- Bare main board of a four-wheeled robot car; also its frame. 3,000 a year.
- Datum: midpoint of the wheels; x across, y rearward, mm.
- Wheels: inner faces x ±42.5, ends y ±50.5. Set-screw bosses on their hubs reach in to x ±39.7 and swing 6 from the axle; the board's underside is 5 above the axles.
- M2 screws: (±25, ±17), (±25, ±36), (0, −25.3), (0, 30.3), (±10.7, −38.7).
- 0.64 square posts, 2.54 pitch: six along y about (±36.6, −50); four along x about (0, −45.8); four along y about (26.5, −4.4).
- Same posts, 2.5 apart along y, about (±35.1, −35.3) and (±35.1, 17.7).
- Trimmer legs: (−29.14, −50.1), (−24.06, −50.1), (−26.6, −47.56).
- Staple legs 1 x 0.5: (±26.5, 8.3), (±26.5, 12.3).
- Tags 1.2 wide: (0, −33.95), (0, 38.95), (−10, 44.5), (−10 ±4.7, 44.5).
- Face tabs 5 x 3: (±9, −52.5).
- Plugs 7.3 x 5 pass at (±22, ±43.2).
- Ranger reaches y −63.4.
- Load: 20 N mid-span, wheels 110 apart.

The board must carry both current and load, so it is routed from 1.6 mm FR4. With 20 N in the middle, 20 × 110 / 4 = 550 N mm over some 100 mm of board gives 13 MPa, so no stiffener is needed.

Between the wheels it is 78 mm wide, which leaves 3.5 mm to each wheel's face but only 0.7 mm to the bosses that turn past its edges, so it must not grow wider there. Ahead of them it widens to 104 mm, 1.5 mm clear of the tyres in plan, and its curved nose ends at y −64.3, about level with the ranger. The tail ends at y 49.

Screw holes are 2.2 mm. Square posts measure 0.91 mm across their corners and get 1 mm holes; staple legs get 1.3 mm and flat tags 1.6 mm. The lead slots are 8.2 x 5.6 mm, so a finished plug passes and leads can be crimped beforehand. The face's tabs have 5.6 x 3.4 mm slots, loose enough not to fight whatever else places the head.

CAD program (CadQuery, mm):

```python
"""Upper deck. z points up from its underside, 5 mm above the wheels' midpoint; x points to the car's left."""

import cadquery as cq

WHEELBASE = 53
WHEELS = {"front left": (1, -1, 10), "front right": (-1, -1, 27), "rear left": (1, 1, 12), "rear right": (-1, 1, 10)}
MOTOR_X = 38
GEARBOX_L = 9
EAR_APART = 19
BRACKET_X = MOTOR_X - GEARBOX_L - 4  # the line of its screws
M2_NUT = (2, 4, 1.6)
M2_HOLE = 2.2
BOARD_T = 1.6
DECK_HALF = 39
DECK_REAR = 49
NOSE_Y = -64.3
WING_X = 52
WING_Y = (-54, -52)
LEAD_HOLE = (22, 43.2)
LEAD_SLOT = (8.2, 5.6)  # passes a motor's XH plug
PITCH = 2.54  # standard pin headers and sockets
POST_HOLE = 1
STACK_X = 36.6
STACK_Y = -50
STACK_WAYS = 6
TRIMMER_AT = (-26.6, -50.1)
TRIMMER_PINS = [(-PITCH, 0), (0, PITCH), (PITCH, 0)]  # 3362P
PLUG_X = 35.1
PLUG_AHEAD = 8.8  # of its motor's axle
PLUG_PITCH = 2.5  # JST XH
RADIO_AT = (26.5, -4.4)
SWITCH_AT = (-10, 44.5)
SWITCH_PITCH = 4.7
HOLDER_Y = 2.5
HOLDER_PINS = 72.9
HOLDER_SCREWS = 55.6
CARD_Y = 10.3
BOARD_LOCKS = (53, 4)  # the legs of two staples, soldered through the deck, take what a hand or a USB lead does to the card
LOCK_HOLE = 1.3
FACE_Y = -54
ACRYLIC_T = 3
TAB = (5, 1.5)  # two tabs stand in the deck and hold the face's lower edge; the head bracket holds its top
TAB_APART = 18
RANGER = (45.5, 20.4, 1.2)  # HC-SR04
RANGER_PINS_OFF = 4  # a standard right-angle header: from the board's back to the row of pins
RANGER_SOCKET_Y = FACE_Y + ACRYLIC_T + RANGER[2] + RANGER_PINS_OFF
STAY_Y = FACE_Y + 2 * ACRYLIC_T + M2_NUT[2]
STAY_GAP = 12.4
FOOT = (9, 11.3)
FOOT_HOLE_AT = 7.7


def row(ways, pitch=PITCH):
    return [(k - (ways - 1) / 2) * pitch for k in range(ways)]


BRACKET_HOLES = [(side * BRACKET_X, end * WHEELBASE / 2 + y) for side, end, _ in WHEELS.values() for y in row(2, EAR_APART)]
LEAD_HOLES = [(side * LEAD_HOLE[0], end * LEAD_HOLE[1]) for side, end, _ in WHEELS.values()]
PLUGS = [(side * PLUG_X, end * WHEELBASE / 2 - PLUG_AHEAD) for side, end, _ in WHEELS.values()]
HOLDER_HOLES = [(0, HOLDER_Y + y) for y in row(2, HOLDER_SCREWS)]
STACK_PINS = [(x, STACK_Y + y) for x in (-STACK_X, STACK_X) for y in row(STACK_WAYS)]
FOOT_HOLES = [(x, STAY_Y + FOOT_HOLE_AT) for x in row(2, STAY_GAP + FOOT[0])]


def slots(points, length, width, radius):
    return cq.Workplane("XY").pushPoints(points).rect(length, width).extrude(BOARD_T).edges("|Z").fillet(radius)


def deck_blank():
    blank = (
        cq.Workplane("XY")
        .moveTo(-WING_X, WING_Y[0])
        .threePointArc((0, NOSE_Y), (WING_X, WING_Y[0]))
        .lineTo(WING_X, WING_Y[1])
        .lineTo(DECK_HALF, WING_Y[1])
        .lineTo(DECK_HALF, DECK_REAR)
        .lineTo(-DECK_HALF, DECK_REAR)
        .lineTo(-DECK_HALF, WING_Y[1])
        .lineTo(-WING_X, WING_Y[1])
        .close()
        .extrude(BOARD_T)
    )
    blank = blank.edges("|Z").edges(">Y").fillet(4)
    blank = blank.edges("|Z").filter(lambda e: abs(abs(e.Center().x) - DECK_HALF) < 0.01 and e.Center().y < 0).fillet(2)
    blank = blank.edges("|Z").filter(lambda e: abs(abs(e.Center().x) - WING_X) < 0.01).fillet(0.5)
    tabs = [(x, FACE_Y + ACRYLIC_T / 2) for x in row(2, TAB_APART)]
    return blank.cut(slots(LEAD_HOLES, *LEAD_SLOT, 1)).cut(slots(tabs, TAB[0] + 0.6, ACRYLIC_T + 0.4, 0.5))


result = (
    deck_blank()
    .faces(">Z")
    .workplane(origin=(0, 0, 0))
    .pushPoints(BRACKET_HOLES + HOLDER_HOLES + FOOT_HOLES)
    .hole(M2_HOLE)
    .pushPoints([(x, CARD_Y + y) for x in row(2, BOARD_LOCKS[0]) for y in row(2, BOARD_LOCKS[1])])
    .hole(LOCK_HOLE)
    .pushPoints([*STACK_PINS, *[(x, RANGER_SOCKET_Y) for x in row(4)], *[(RADIO_AT[0], RADIO_AT[1] + y) for y in row(4)],
                 *[(x, y + d) for x, y in PLUGS for d in row(2, PLUG_PITCH)], *[(TRIMMER_AT[0] + x, TRIMMER_AT[1] + y) for x, y in TRIMMER_PINS]])
    .hole(POST_HOLE)
    .pushPoints([*[(0, HOLDER_Y + y) for y in row(2, HOLDER_PINS)], *[(SWITCH_AT[0] + x, SWITCH_AT[1]) for x in row(3, SWITCH_PITCH)]])
    .hole(1.6)
)
```
